A servo gearbox steers the drive wheel of a driverless stacker through a pinion and a ring gear. The pinion is wanted.
- Ring gear: module 3, 102 straight teeth, pressure angle 20 degrees, face 22 mm, hardened and tempered steel.
- Distance between the axes: 178.5 mm.
- Gearbox shaft: 20 mm, with a seat of 24 mm between a shoulder and a circlip, and a parallel key 6 x 6 x 20 sunk 3.5 mm.
- Torque at the ring: 280 N m in normal use, 450 N m at peak, in both directions.
- The wheel turns 90 degrees each way at 50 degrees per second, with constant small corrections about straight ahead.
- The mesh is greased, under the truck's covers.
- 120 a year. The pinion must come off without opening the gearbox.

The distance between the axes leaves 2 x 178.5 / 3 - 102 = 17 teeth, which a standard cutter makes without noticeable undercut. That gives 6:1 to the ring.

At the peak, 450 N m on a pitch radius of 153 mm is 2.9 kN at the teeth. Over the shared face of 22 mm that bends a tooth with about 150 N/mm². Wear matters more: small corrections use the same few teeth, and over the full 180 degrees each pinion tooth comes round three times. So the pinion is case-hardening steel 16MnCr5, with a hard skin over a tough core.

The face is 24, 2 more than the ring's, and fills the seat from circlip to shoulder. Over the keyway, 9 mm of steel remains below the tooth roots. The blank is turned, hobbed and broached. The bore is ground after hardening, which distorts it. It has a lead-in of 0.8 at both ends, and the pinion slides off once the circlip is out.

The model, in CadQuery:

```python
"""Steering pinion."""

import math
import cadquery as cq

BACKLASH = 0.15
STEER_MODULE = 3
STEER_TEETH = 17
PINION_BORE = 20
RING_FACE = 22
BREAK = 0.8


def sin(angle):
    return math.sin(math.radians(angle))


def cos(angle):
    return math.cos(math.radians(angle))


def polar(r, angle, x=0):
    return x + r * cos(angle), r * sin(angle)


KEY = {20: (6, 6, 3.5), 25: (8, 7, 4), 30: (8, 7, 4), 35: (10, 8, 5), 45: (14, 9, 5.5)}  # DIN 6885 by shaft: width, height, depth in the shaft


def keyway_top(d):
    return d / 2 + KEY[d][1] - KEY[d][2] + 0.3


def teeth(module, count):
    """Involute teeth of 20 degrees, the first on +x."""
    pitch = module * count / 2
    base, root, tip = pitch * cos(20), pitch - 1.25 * module, pitch + module

    def involute(a):
        return math.degrees(math.tan(a) - a)

    def half(r):
        return 90 / count - math.degrees(BACKLASH / 2 / pitch) + involute(math.radians(20)) - involute(math.acos(min(base / r, 1)))

    def at(r, side, k):
        return polar(r, 360 * k / count + side * half(r))

    low = max(base, root)
    middle = (2 * low + tip) / 3
    profile = cq.Workplane("XY").moveTo(*at(root, -1, 0))
    for k in range(count):
        if low > root:
            profile = profile.lineTo(*at(low, -1, k))
        profile = (
            profile.threePointArc(at(middle, -1, k), at(tip, -1, k))
            .threePointArc(at(tip, 0, k), at(tip, 1, k))
            .threePointArc(at(middle, 1, k), at(low, 1, k))
        )
        if low > root:
            profile = profile.lineTo(*at(root, 1, k))
        profile = profile.threePointArc(at(root, 0, k + 0.5), at(root, -1, (k + 1) % count))
    return profile.close()


STEER_FACE = RING_FACE + 2
face = STEER_FACE
bore = PINION_BORE
r = bore / 2

# bore with broken edges
bore_cut = (
    cq.Workplane("XZ")
    .polyline([(0, 0), (r + BREAK, 0), (r, BREAK), (r, face - BREAK), (r + BREAK, face), (0, face)])
    .close()
    .revolve(360, (0, 0, 0), (0, 1, 0))
)

keyway = cq.Workplane("XY").box(keyway_top(bore), KEY[bore][0], face, centered=(False, True, False))

result = teeth(STEER_MODULE, STEER_TEETH).extrude(face).cut(bore_cut).cut(keyway)
```
